In a camera gimbal that hangs under a drone, this part closes the electronics box from below and holds the yaw motor's fixed collar, from which everything else hangs, with up to 62 N of downward pull. Heights count from its underside, on the yaw axis: the collar is 45 mm across, ends at 0.5 mm and has M2 threads at 20.2 mm radius on the diagonals, and a round board 34.6 mm across stands on it and rises into the box; the lid meets this part at 6.5 mm with a 56 x 59 mm outline and, on 47 x 50 mm, spigots 4 mm across and 1 long round M2 screws. A USB-C socket, 8.94 x 3.4 mm, looks out at -x, centred at y = -7 and 7.5 mm up. The box must keep out 1 mm wire; yearly need 1,000.

The collar and its board decide the floor. A hole 35.4 mm across lets the board through, and a recess 0.5 mm deep and 45.06 across centres the collar.

The part is milled from 6061-T6 in two set-ups, with 1.4 mm walls and a 1.5 mm floor. Solid corners hold the M2 threads, 5.3 mm long below spigot seats of 4.1 mm.

Over the collar 1.0 mm of floor is left, and this is the weakest place. Each collar screw brings 15.5 N, and the nearest lid screw is 14 mm further out. A quarter of the ring, less its hole, is 29 mm wide: 6 x 15.5 x 14 / (29 x 1²) = 45 MPa, which 6061-T6 bears easily.

The USB window dips only 0.8 mm into this half; the rest of it is in the lid.

CAD program (CadQuery, mm):

```python
"""Box base."""

import cadquery as cq

LEAD_IN = 0.3
CLEAR = {1.6: 1.8, 2: 2.2, 2.5: 2.7}
BOX, BOX_R, BOX_Z, BOX_HALF_H, BOX_WALL = (56, 59), 5, 83, 6.5, 1.4
BOX_FLOOR, BOX_SCREW_SPAN, BOX_BOSS_R = 1.5, (47, 50), 3
USB_Y = -7
USB_Z = 90.5
USB_MOUTH = (9.2, 3.6)
BOX_SPIGOT_SEAT = (4.1, 1.2)
SEAM_CHAMFER = 0.2
YAW_R = 22.5
COLLAR_SINK = 0.5
COLLAR_SCREW_R = 20.2
COLLAR_ROOM_R = 17.7
SHAFT_SCREW_ANGLES = (45, 135, 225, 315)


def level(z):
    return cq.Workplane("XY", origin=(0, 0, z))


def box_room():
    bosses = (
        level(BOX_FLOOR)
        .rarray(BOX_SCREW_SPAN[0] + 4, BOX_SCREW_SPAN[1] + 4, 2, 2)
        .rect(2 * BOX_BOSS_R + 4, 2 * BOX_BOSS_R + 4)
        .extrude(BOX_HALF_H)
        .edges("|Z")
        .fillet(BOX_BOSS_R)
    )
    return (
        level(BOX_FLOOR)
        .rect(BOX[0] - 2 * BOX_WALL, BOX[1] - 2 * BOX_WALL)
        .extrude(BOX_HALF_H)
        .cut(bosses)
        .edges("|Z")
        .filter(
            lambda e: abs(e.Center().x) > BOX[0] / 2 - BOX_WALL - 0.01
            or abs(e.Center().y) > BOX[1] / 2 - BOX_WALL - 0.01
        )
        .fillet(2.2)
    )


def usb_window(z):
    return (
        cq.Workplane("YZ", origin=(-BOX[0] / 2, USB_Y, USB_Z - z))
        .rect(*USB_MOUTH)
        .extrude(BOX_WALL + 1)
        .edges("|X")
        .fillet(1)
    )


base = (
    level(0)
    .rect(*BOX)
    .extrude(BOX_HALF_H)
    .edges("|Z")
    .fillet(BOX_R)
    .faces("<Z")
    .edges()
    .chamfer(LEAD_IN)
    .faces(">Z")
    .edges()
    .chamfer(SEAM_CHAMFER)
    .cut(box_room())
    .cut(usb_window(BOX_Z))
)

# collar seat, room and screws
base = (
    base.copyWorkplane(level(0))
    .circle(YAW_R + 0.03)
    .cutBlind(COLLAR_SINK)
    .copyWorkplane(level(0))
    .circle(COLLAR_ROOM_R)
    .cutBlind(BOX_FLOOR)
    .copyWorkplane(level(0))
    .polarArray(COLLAR_SCREW_R, SHAFT_SCREW_ANGLES[0], 360, len(SHAFT_SCREW_ANGLES))
    .circle(CLEAR[2] / 2)
    .cutBlind(BOX_FLOOR)
)

# box screws and spigot seats
base = (
    base.copyWorkplane(level(0))
    .rarray(*BOX_SCREW_SPAN, 2, 2)
    .circle(1)
    .cutBlind(BOX_HALF_H)
    .copyWorkplane(level(BOX_HALF_H))
    .rarray(*BOX_SCREW_SPAN, 2, 2)
    .circle(BOX_SPIGOT_SEAT[0] / 2)
    .cutBlind(-BOX_SPIGOT_SEAT[1])
)

result = base
```
